Please design the axle that carries a toy locomotive's driven wheel and connects it to its gearbox. All distances run inward from the wheel's outer face.

- Wheel: a round seat 7.6 mm across and 1.4 deep, then a hexagon socket to 9.6 mm. It is 3.25 mm across flats on the first 2 mm behind the seat and 3.36 after that.
- Side plate: a plain 4.0 mm hole from 9.8 to 14.8 mm, in which the axle turns.
- Gearbox output: a hexagon socket from 19.7 to 26.9 mm, 3.36 across flats, and 3.25 on its last 2.8 mm.

The axle is pushed in by hand from outside and must hold the wheel on. It turns at up to 144 rpm. The gearbox slips at 0.15 N m at most, and that is the highest torque it sees. Nothing may stand out of the wheel's face. We need 200,000 a year, for indoor use.

Both sockets are hexagons and the hole between them is round, so a plain hexagon bar 3.3 mm across flats serves all three. It is 0.05 mm tight on the two short lands, loose elsewhere, and its 3.81 mm corners turn in the 4.0 mm hole.

The head is 7.4 mm across and 1.3 thick. It lies 0.1 mm below the wheel's face and holds the wheel on.

From the seat's floor the bar is 25 mm long and ends at 26.4 mm. It then has about 2 mm of grip in the gearbox and stops 0.5 mm short of the floor, so the head always seats first. The tip is chamfered 0.3 mm to find the socket.

In torsion, 150 N mm / (0.188 × 3.3³) = 22 MPa, which acetal carries, and it runs in the plate without a bearing. It is injection-moulded lying in the parting face.

The part in build123d (millimetres):

```python
"""Motor axle. z = 0 is the head's underside, on the seat's floor 1.4 mm inward of the wheel's outer face; the bar runs inward to -z."""

from build123d import *

STUD = 4.03  # across the flat under the head, from which its underside slopes away
STUD_PILOT = 3.96
LEAD_IN = 0.3
HEX = 3.3  # across flats; the corners turn in the side plate's hole
HEAD = 7.4
HEAD_THICK = 1.3
NECK_GRIP = 2.0
MOTOR_AXLE = 25.0


def hexagon(flats):
    with BuildSketch() as sketch:
        RegularPolygon(flats / 2, 6, major_radius=False)
    return sketch.sketch


length = MOTOR_AXLE
head = True
neck = 0.0

with BuildPart() as part:
    extrude(hexagon(HEX), amount=-length)
    ends = part.faces().filter_by(Axis.Z).sort_by(Axis.Z)
    chamfer(ends[0].edges() if head else ends.edges(), LEAD_IN)
    if head:
        with BuildSketch(Plane.XZ):
            Polygon((0, 0), (STUD / 2, 0), (HEAD / 2, 0.05), (HEAD / 2, HEAD_THICK - LEAD_IN), (HEAD / 2 - LEAD_IN, HEAD_THICK - 0.05), (0, HEAD_THICK), align=None)
        revolve(axis=Axis.Z)
    if neck:
        with BuildSketch(Plane.XZ):
            Polygon((0, 0), (0, -neck), (STUD_PILOT / 2, -neck), (STUD_PILOT / 2, -NECK_GRIP - LEAD_IN), (STUD / 2, -NECK_GRIP), (STUD / 2, 0), align=None)
        revolve(axis=Axis.Z)

result = part.part
```
